The house of a desk-model excavator needs a heavy-looking tail that wraps round its deck. People grip the house here while they pose the arm.

All positions are from the house's turning axis, aft positive, with heights above the desk.

- The deck's core is an upright cylinder of 32 mm radius, from about 33 to 52 mm high.
- The seam with the deck's sides lies 24.3 mm aft at 30 mm height, 22.8 mm at 36 mm, 23.8 mm at 37.5 mm, 20.7 mm at 49 mm and 17 mm at 52.5 mm, with straight lines between.
- The engine cover stands on the deck at 52 mm. Its tail has a 44.5 mm radius about an axis 6 mm forward, and leans in slightly higher up. So do its flanks, each of 79 mm radius about an axis 1 mm aft and 45 mm to the other side of the middle.
- Fixed parts below reach 30.4 mm; the tail must pass over them all the way round.
- The arm is ahead of the axis, so mass at the tail helps balance.
- Load: fingertip grip against 5 N at the end of the arm. Indoor use.
- Quantity: 25 a year.

Mass is welcome here, so the piece is solid resin, about 10 mm thick round the deck. It is printed with the tail upward, which puts the supports on the hidden inside, and then painted white.

The inside is bored to 32.1 mm radius, 0.1 mm larger than the deck's core, for glue. That long curved face carries the grip of the hand. Above 52 mm the inside follows the engine cover with a 0.1 mm gap at the tail, and the wall there is about 4 mm. It is thinnest at the rear corners, where the cover's tail meets its flanks: about 1.6 mm behind the sunken band. The cover stands close behind that spot and backs it against the grip.

The outer shape is a turned profile of up to 44.2 mm radius, tilted by 7° so that the tail rises. The tilt also lifts the underside further from the fixed parts that it passes over. The front ends follow the given seam, so that deck and counterweight read as one body. A shallow sunken band runs round the tail.

The part in FreeCAD (millimetres):

```python
"""Counterweight."""

import math

import FreeCAD as App
import Part
from FreeCAD import Vector

SEAM = 0.1
SLEW_Z = 30.4
DECK_Z = 52
DECK_CORE = 32
WEIGHT_TILT = 7

ORIGIN = Vector(0, 0, 0)
UP = Vector(0, 0, 1)


def outline(*corners):
    """An XZ face through corners (x, z) or (x, z, radius); the last corner is sharp."""
    points = [Vector(c[0], 0, c[1]) for c in corners]
    edges = []
    here = points[-1]
    for i, corner in enumerate(corners):
        point = points[i]
        if len(corner) == 3:
            radius = corner[2]
            back = (points[i - 1] - point).normalize()
            ahead = (points[i + 1] - point).normalize()
            inward = (back + ahead).normalize()
            half = back.getAngle(ahead) / 2
            start = point + back * (radius / math.tan(half))
            middle = point + inward * (radius / math.sin(half) - radius)
            end = point + ahead * (radius / math.tan(half))
            edges.append(Part.LineSegment(here, start).toShape())
            edges.append(Part.Arc(start, middle, end).toShape())
            here = end
        else:
            edges.append(Part.LineSegment(here, point).toShape())
            here = point
    return Part.Face(Part.Wire(edges))


def turned(face):
    """An XZ face revolved about the upright axis, its seam line at the -x side."""
    return face.revolve(ORIGIN, UP, 360).rotated(ORIGIN, UP, 180)


def drum(x, y, *profile):
    """A barrel-shaped body about an upright axis, through points (radius, z)."""
    points = [Vector(radius, 0, z) for radius, z in profile]
    side = Part.BSplineCurve()
    side.interpolate(points)
    rest = Part.makePolygon([points[-1], Vector(0, 0, profile[-1][1]), Vector(0, 0, profile[0][1]), points[0]])
    body = Part.Face(Part.Wire([side.toShape()] + rest.Edges)).revolve(ORIGIN, UP, 360)
    if x < 0:
        body = body.rotated(ORIGIN, UP, 180)
    return body.translated(Vector(x, y, 0))


def tail():
    return drum(-6, 0, (44.5, DECK_Z), (44.3, 62), (43, 70), (40.5, 78.5), (35.3, 90))


def hood():
    """The engine cover's outer body beside the counterweight: tail and two flanks."""
    flank = ((79, DECK_Z), (77.6, 66), (74.2, 78), (68.5, 90))
    body = tail()
    for y in (-45, 45):
        body = body.common(drum(1, y, *flank))
    return body


def tail_side():
    """All that lies behind the seam between deck and counterweight."""
    profile = outline((24.3, 30), (22.8, 36), (23.8, 37.5), (20.7, 49), (17, DECK_Z + 0.5), (22.2, 63), (24, 66), (50, 66), (50, 30))
    return profile.translated(Vector(0, 45, 0)).extrude(Vector(0, -90, 0))


weight = turned(outline((0, 31.9), (38.8, 31.9, 3), (41.9, 39, 12), (43.2, 53.5), (44.2, 54.6, 1), (44.1, 57.6, 1.5), (40.5, 59.3, 3),
                        (0, 59.3)))

# sunken band round the tail
band_corners = [(23, -37.2), (50, -37.2), (50, 37.2), (23, 37.2), (31, 26.2), (31, -26.2), (23, -37.2)]
band = turned(outline((41.7, 45.3), (43, 43.6), (43.7, 52.4), (42.2, 50.8))).common(
    Part.Face(Part.makePolygon([Vector(x, y, -60) for x, y in band_corners])).extrude(Vector(0, 0, 120))
)

deck_core = Part.makeCylinder(DECK_CORE + SEAM, DECK_Z - SLEW_Z, Vector(0, 0, SLEW_Z)).rotated(ORIGIN, UP, 180)

result = (
    weight.rotated(Vector(0, 0, 49), Vector(0, 1, 0), -WEIGHT_TILT)
    .cut(band.rotated(Vector(0, 0, 49), Vector(0, 1, 0), -WEIGHT_TILT))
    .common(tail_side())
    .cut(deck_core)
    .cut(hood().translated(Vector(SEAM, 0, 0)))
    .removeSplitter()
)
Part.show(result)
```
